Job: the main half of a robot's forked upper arm. Datum: shoulder axis, y along it, x toward the elbow axis at x = 455.

Two reducers turn or hold it. Shoulder output face at y = 95: pilot 97, twelve M5 on 72, seal 127. Elbow output face at y = 79: pilot 76, twelve M4 on 57, seal 100. The reducers' flanges, 147 and 115 across, turn inside it, with screw heads up to y = 86 and 71. The fork's other half meets it at y = -70 with four M8 at (163, ±47) and (240, ±27), and 8 mm dowels at x = 137 and 271. A cover closes it at y = 110: M4 at (402, ±57.5), (265, ±57.5), (124, ±62), (-44.5, ±63.5). Zero gauges, M6, sit at (507, -54) and (-97, 0).

Between the halves the column's top sweeps 120 mm round the shoulder, and the forearm folds by 156° and 120°. With the arm at its lowest, 45° below level, the column's front stands 66 mm ahead of the shoulder axis. Peak torque is 333 N m at the shoulder, 137 at the elbow. Coolant splash; 3,000 yearly.

The arm needs a deep section between two joints 455 mm apart, and a bridge to the fork's other half. I cast both in one piece of A356 in a permanent mould, with a sand core for the bridge, whose bosses and narrower mouth would lock a steel one. Then I mill the joint faces and seats.

The cheek, from y = 72 to 110, is an open tray, so all output screws go in from the cover side. Its floor is 8 mm thick, and three 6 mm ribs cross it. The hubs rise from the floor to leave 9 mm under the screw heads. At the shoulder each M5 passes on 333 / (0.036 × 12) = 771 N by friction.

The bridge is a hollow box with a 6 mm wall. It begins 126 mm from the shoulder, outside the column's 120 mm sweep, and ends at x = 282 to let the forearm fold. Long bosses inside it take the M8 threads and dowels.

Two ears outside the outline carry the zero gauges.

CAD program (CadQuery, mm):

```python
"""Upper arm."""

import math
import cadquery as cq

UPPER_ARM = 455
STOCK = 2.5
DRAFT = math.tan(math.radians(1.5))  # of castings
LEAD_IN = 0.5
PITCH = {4: 0.7, 8: 1.25}
CLEARANCE = {4: 4.5, 5: 5.5}


def polar(radius, angle, centre=(0, 0)):
    return centre[0] + radius * math.cos(math.radians(angle)), centre[1] + radius * math.sin(math.radians(angle))


def circle_of(pcd, count, start=0, centre=(0, 0)):
    return [polar(pcd / 2, start + 360 * k / count, centre) for k in range(count)]


def rod(d, start, end, places=((0, 0),)):
    """Cylinders along y, at each (x, z) place."""
    return cq.Workplane("XZ", origin=(0, start, 0)).pushPoints(list(places)).circle(d / 2).extrude(start - end)


def hub(steps, at=(0, 0)):
    """A full solid of revolution along y from its outline of (diameter, level)."""
    points = [(0, steps[0][1]), *((d / 2, level) for d, level in steps), (0, steps[-1][1])]
    return cq.Workplane("XY", origin=(at[0], 0, at[1])).polyline(points).close().revolve(360, (0, 0, 0), (0, 1, 0))


def boss(d, root, top, at=(0, 0)):
    """A cast boss, d across at its top."""
    return hub([(d + 3 * DRAFT * abs(top - root), root), (d, top)], at)


def outline(level, points, radius):
    """A closed wire at that level through corners, which a radius rounds."""
    corners = []
    for k, (u, v) in enumerate(points):
        here = cq.Vector(u, v)
        back, on = ((cq.Vector(*points[j % len(points)]) - here).normalized() for j in (k - 1, k + 1))
        half = back.getAngle(on) / 2
        reach = radius / math.tan(half)
        middle = here + (back + on).normalized() * (radius * (1 / math.sin(half) - 1))
        corners.append((here + back * reach, middle, here + on * reach))
    path = cq.Workplane("XZ", origin=(0, level, 0)).moveTo(corners[0][0].x, corners[0][0].y)
    for (_, middle, end), (start, _, _) in zip(corners, corners[1:] + corners[:1]):
        path = path.threePointArc((middle.x, middle.y), (end.x, end.y)).lineTo(start.x, start.y)
    return path.close()


def stacked(*outlines):
    """A ruled loft through outlines: a drafted or bevelled body."""
    return cq.Workplane(obj=cq.Solid.makeLoft([wire.val() for wire in outlines], True))


def tapped_holes(level, down, places, d, engaged):
    """Blind threads: tapped two pitches past the screw, drilled two more."""
    pitch = PITCH[d]
    thread, core = level + down * (engaged + 2 * pitch), level + down * (engaged + 4 * pitch)
    drill = round(d - pitch + 0.001, 1)
    return rod(d, level, thread, places).union(rod(drill, level, core, places))


R32 = {"od": 147, "out_z": 25, "out_d": 97, "out_pcd": 72, "out_count": 12, "out_screw": 5, "seal": 127}
R25 = {"od": 115, "out_z": 21, "out_d": 76, "out_pcd": 57, "out_count": 12, "out_screw": 4, "seal": 100}
OUTPUT_WALL = 9  # what the output screws clamp
OUTPUT_PILOT = 2

AXIS_2_SEAT = 70
FAR_FACE = -68.5
SUPPORT_FACE = FAR_FACE - 1.5
SHOULDER_GAUGE_R = 97
ELBOW = (UPPER_ARM, 0)
SHOULDER_R, ELBOW_R, WAIST_R = 86, 66, 1200
CHEEK_IN, CHEEK_FLOOR, CHEEK_OUT, CHEEK_WALL = 72, 80, 110, 6
CHEEK_RIBS, RIB_T = (200, 295, 365), 6
ELBOW_BOSS_D, ELBOW_BOSS_Y = 127, 60
AXIS_3_SEAT = 58
ARM_OUTPUTS = [(R32, (0, AXIS_2_SEAT, 0), 17), (R25, (UPPER_ARM, AXIS_3_SEAT, 0), 14)]  # with the depth of the recess for the reducer's flange
TRUNK, TRUNK_END = [(126, 28), (160, 60), (204, 55), (282, 22)], SUPPORT_FACE  # the box between the cheeks
CHEEK_SCREWS = [(163, 47), (163, -47), (240, 27), (240, -27)]  # the support cheek is bolted on
CHEEK_SCREW_D, CHEEK_SCREW_ENGAGED = 8, 13
CHEEK_DOWELS = [(137, 0), (271, 0)]
CHEEK_DOWEL_D = 8
ELBOW_GAUGE_R = 75
ELBOW_GAUGE_ANGLE = -46
EAR_T = 12
GAUGE_EARS = [(ELBOW_GAUGE_R, ELBOW_GAUGE_ANGLE, ELBOW, 66), (SHOULDER_GAUGE_R, 180, (0, 0), 73)]  # radius, angle, centre, lowest level
COVER_INSET = 8.5
COVER_BOSS_D = 10.5
COVER_SCREWS = [(s, side * z) for s, z in ((UPPER_ARM - 53, 57.5), (265, 57.5), (124, 62), polar(SHOULDER_R - COVER_INSET, 125)) for side in (1, -1)]
COVER_SCREW_D, COVER_SCREW_ENGAGED = 4, 6


def cheek_outline(level, inset):
    big, small = SHOULDER_R - inset, ELBOW_R - inset
    knee = math.sqrt((SHOULDER_R + WAIST_R) ** 2 - (ELBOW_R + WAIST_R) ** 2)
    lean = math.degrees(math.atan2(knee, ELBOW_R + WAIST_R))
    flare = [polar(big, 90 - lean), polar(WAIST_R + inset, 270 - lean / 2, (knee, ELBOW_R + WAIST_R)), (knee, small)]
    under = [(s, -z) for s, z in flare[::-1]]
    return (
        cq.Workplane("XZ", origin=(0, level, 0))
        .moveTo(*flare[0])
        .threePointArc(flare[1], flare[2])
        .lineTo(UPPER_ARM, small)
        .threePointArc((UPPER_ARM + small, 0), (UPPER_ARM, -small))
        .lineTo(*under[0])
        .threePointArc(under[1], under[2])
        .threePointArc((-big, 0), flare[0])
        .close()
    )


def trunk_outline(level, inset):
    top = [(s + inset * along, z - inset * down) for (s, z), (along, down) in zip(TRUNK, ((1, 0.45), (0.35, 1), (-0.25, 1), (-1, 0.7)))]
    return outline(level, top + [(s, -z) for s, z in top[::-1]], 18 - inset)


def arm_outer():
    outer = stacked(cheek_outline(CHEEK_IN, 4), cheek_outline(CHEEK_IN + 3, 1), cheek_outline(CHEEK_OUT + STOCK, 0))
    outer = outer.union(hub([(ELBOW_BOSS_D - 1, ELBOW_BOSS_Y - STOCK), (ELBOW_BOSS_D, CHEEK_IN + 4)], ELBOW))
    outer = outer.union(stacked(trunk_outline(TRUNK_END - STOCK, 3), trunk_outline(CHEEK_IN + 1, 0)))
    for radius, angle, centre, low in GAUGE_EARS:
        outer = outer.union(boss(21, low + EAR_T + STOCK, low, polar(radius, angle, centre)))
        outer = outer.union(boss(25, low + EAR_T + 2, low + 0.5, polar(radius - 6, angle, centre)))
    for r, at, levels in ((R32, (0, 0), (CHEEK_IN - 1, 84.5, 90.5, 92.5)), (R25, ELBOW, (ELBOW_BOSS_Y - 4, 69.5, 74.5, 76.5))):
        face, flange, seal, end = levels
        outer = outer.cut(hub([(r["od"] - 1, face), (r["od"] - 2, flange), (r["seal"] - 5, flange), (r["seal"] - 6, seal), (r["out_d"] - 5, seal), (r["out_d"] - 6, end)], at))
    return outer


def arm_room():
    """The hollow of the cheek, open toward its cover; ribs and hubs stand on its floor."""
    top = CHEEK_OUT + STOCK
    room = stacked(cheek_outline(CHEEK_FLOOR, CHEEK_WALL + 5), cheek_outline(CHEEK_FLOOR + 3, CHEEK_WALL + 2), cheek_outline(top, CHEEK_WALL + 1))
    room = room.cut(hub([(2 * SHOULDER_R - 4, CHEEK_IN), (2 * SHOULDER_R - 6, 94), (134, 100), (96, 106.5)]))
    room = room.cut(hub([(2 * ELBOW_R - 4, CHEEK_IN), (2 * ELBOW_R - 6, 81.5), (106, 85), (76, 90.5)], ELBOW))
    for at in COVER_SCREWS:
        room = room.cut(hub([(COVER_BOSS_D + 1.6, CHEEK_IN), (COVER_BOSS_D, top + 2)], at))
    rib = [(RIB_T / 2, 104), (RIB_T / 2 + 1, CHEEK_IN), (-RIB_T / 2 - 1, CHEEK_IN), (-RIB_T / 2, 104)]
    for s in CHEEK_RIBS:
        room = room.cut(cq.Workplane("XY", origin=(s, 0, 0)).polyline(rib).close().extrude(80, both=True))
    return room


def arm_core():
    end = TRUNK_END - STOCK
    core = stacked(trunk_outline(end - 30, CHEEK_WALL + 4), trunk_outline(CHEEK_IN - 4, CHEEK_WALL), trunk_outline(CHEEK_IN, CHEEK_WALL + 4))
    for at in CHEEK_SCREWS + CHEEK_DOWELS:
        core = core.cut(hub([(20, end - 31), (19, end + 24), (3, end + 36)], at))
    return core


arm = arm_outer().cut(arm_room()).cut(arm_core())

# machined faces
arm = arm.cut(cq.Workplane("XY").box(680, 5, 200, centered=(True, False, True)).translate((220, CHEEK_OUT, 0)))
arm = arm.cut(cq.Workplane("XY").box(200, 5, 160, centered=(True, False, True)).translate((200, TRUNK_END - 5, 0)))
arm = arm.cut(rod(134, ELBOW_BOSS_Y - 5, ELBOW_BOSS_Y, [ELBOW]))

# seal seat, pilot and screw holes for each reducer
for r, place, face in ARM_OUTPUTS:
    floor, seat = r["out_z"] - OUTPUT_PILOT, r["out_z"] + OUTPUT_WALL
    recess = hub([(r["seal"] + 2 * LEAD_IN, face), (r["seal"], face + LEAD_IN), (r["seal"], floor), (r["out_d"] + 2 * LEAD_IN, floor), (r["out_d"], floor + LEAD_IN), (r["out_d"], r["out_z"])])
    holes = rod(CLEARANCE[r["out_screw"]], r["out_z"] - 0.5, seat + 0.5, circle_of(r["out_pcd"], r["out_count"], 180 / r["out_count"]))
    for tool in (rod(r["od"] + 3, 0, face), recess, holes, rod(1.7 * r["out_pcd"], seat, seat + 4)):
        arm = arm.cut(tool.translate(place))

arm = arm.cut(tapped_holes(CHEEK_OUT, -1, COVER_SCREWS, COVER_SCREW_D, COVER_SCREW_ENGAGED))
arm = arm.cut(tapped_holes(TRUNK_END, 1, CHEEK_SCREWS, CHEEK_SCREW_D, CHEEK_SCREW_ENGAGED))
arm = arm.cut(rod(CHEEK_DOWEL_D, TRUNK_END, TRUNK_END + 9, CHEEK_DOWELS))

for radius, angle, centre, low in GAUGE_EARS:
    at = polar(radius, angle, centre)
    arm = arm.cut(rod(14, low + EAR_T, low + EAR_T + 4, [at])).cut(rod(6, low, low + EAR_T, [at]))

result = arm
```
